- Lid over the terminal box and plugs in the rear of a robot's dish-shaped turret. It keeps out hands, oil and slivers, and comes off for service.
- Datum: turret axis and underside, x forward.
- Dish: rim at height 140, inner wall radius 280. A side pocket runs on to y −285, between x −183 and 33.
- A column stands in front, from x −100 forward, beside the pocket. To its left and left rear, four motor leads rise out of the dish near y 165, between x −205 and −7.
- Five bosses with M5 threads, tops at 138: at radius 272 on bearings 158°, 185° and 212°; and at y −278, x −150 and −52.
- Conduit below reaches height 136.
- Only screw heads may stand above the rim.
- Yearly need: 200.

There are 2 mm between the bosses and the rim, and 2 mm between the conduit and the bosses' level. That settles the cover as a flat 2 mm sheet with no folded edge: it lies flush with the rim, and a downturned lip would meet what lies below.

The outline follows the dish at radius 278 and the side pocket, with 2 mm of gap to their walls so that the casting's tolerance doesn't stop it dropping in. On the left it ends at y 135, short of the rising leads. In front it ends at x −102, clear of the column, and a tongue runs forward over the pocket. The inner corner at the tongue's root is rounded to 40, as the laser cuts it as easily as a sharp one and it doesn't start a crack. The one where the dish's arc meets the pocket, at x −181, y −211, is sharp, but it opens to 131° and carries next to nothing.

The sheet alone stops what falls from above, but not hands: up to 126 mm stay open between its left edge and the dish's wall, 78 mm between column and tongue, and 33 mm inside the column, which is open to the rear, on each side of the motor that stands in it. So the turret's designer is asked for a screen of 2 mm sheet, screwed to the dish's floor: an upright plate under the cover's left edge, from the dish's wall to x −108, and another at x −108, from the first one across the column's open rear to the pocket's outer wall. Both reach from the floor to height 136, 2 mm under the cover. Leads and conduit are laid into notches from above, and strips screwed on over them close these. No more than 10 mm then stay open round the leads, the housing under the motor and the conduit with its clamp.

The cover can't carry these plates itself. Their notches would have to be open down to the floor, and a hand fits through under the conduit. A plug of the motor also hangs some 50 mm over the rim, too low for plates of that depth to be lifted out. The flat sheet comes out under it, and the screen stays in the dish. Without the screen, the cover doesn't keep hands out.

S235 is cheap and takes the arm's paint. Five 5.5 mm holes match the bosses; the screws are low button heads.

CAD program (FreeCAD, mm):

```python
"""Turret cover. Shields the terminal box and its plugs from above. z = 0 is the cover's underside, 138 over the turret's."""

import math
import FreeCAD as App
import Part
from FreeCAD import Vector

CLEAR = {3: 3.4, 4: 4.5, 5: 5.5, 6: 6.6, 8: 9, 10: 11, 12: 13.5, 16: 17.5, 20: 22}
DISH_R = 292
DISH_WALL = 12
CHEEK_X = -100
DISH_COVER_Y = (-215, 135)
DISH_COVER_T = 2
DISH_COVER_GAP = 2
DUCT_X = (-195, 45)
DUCT_Y = -297


def polar(r, angle):
    return r * math.cos(math.radians(angle)), r * math.sin(math.radians(angle))


def outline(points, radii):
    """Edges through points; radii round the square corners between the ends in turn."""
    corners = [Vector(x, y, 0) for x, y in points]
    edges = []
    start = corners[0]
    for before, corner, after, radius in zip(corners, corners[1:], corners[2:], radii):
        if radius:
            back = (before - corner).normalize()
            ahead = (after - corner).normalize()
            a = corner + back * radius
            b = corner + ahead * radius
            middle = corner + (back + ahead) * (radius * (1 - math.sqrt(0.5)))
            edges.append(Part.LineSegment(start, a).toShape())
            edges.append(Part.Arc(a, middle, b).toShape())
            start = b
        else:
            edges.append(Part.LineSegment(start, corner).toShape())
            start = corner
    edges.append(Part.LineSegment(start, corners[-1]).toShape())
    return edges


DISH_COVER_BOLTS = [*(polar(DISH_R - DISH_WALL - 8, a) for a in (158, 185, 212)), *((x, DUCT_Y + DISH_WALL + 7) for x in (-150, -52))]

(near, far), inset = DISH_COVER_Y, DISH_WALL + DISH_COVER_GAP
rear, front = CHEEK_X - DISH_COVER_GAP, DUCT_X[1] - inset
radius = DISH_R - inset
left, bottom = DUCT_X[0] + inset, DUCT_Y + inset

# The round rim meets the duct's side at one end and the far edge at the other
rim_duct = (left, -math.sqrt(radius**2 - left**2))
rim_far = (-math.sqrt(radius**2 - far**2), far)
edges = outline(
    [rim_duct, (left, bottom), (front, bottom), (front, near), (rear, near), (rear, far), rim_far],
    (8, 0, 10, 40, 20),
)
edges.append(Part.Arc(Vector(*rim_far, 0), Vector(-radius, 0, 0), Vector(*rim_duct, 0)).toShape())
cover = Part.Face(Part.Wire(edges)).extrude(Vector(0, 0, DISH_COVER_T))

bores = [Part.makeCylinder(CLEAR[5] / 2, DISH_COVER_T + 2, Vector(x, y, -1)) for x, y in DISH_COVER_BOLTS]
cover = cover.cut(Part.makeCompound(bores))

result = cover
Part.show(result)
```
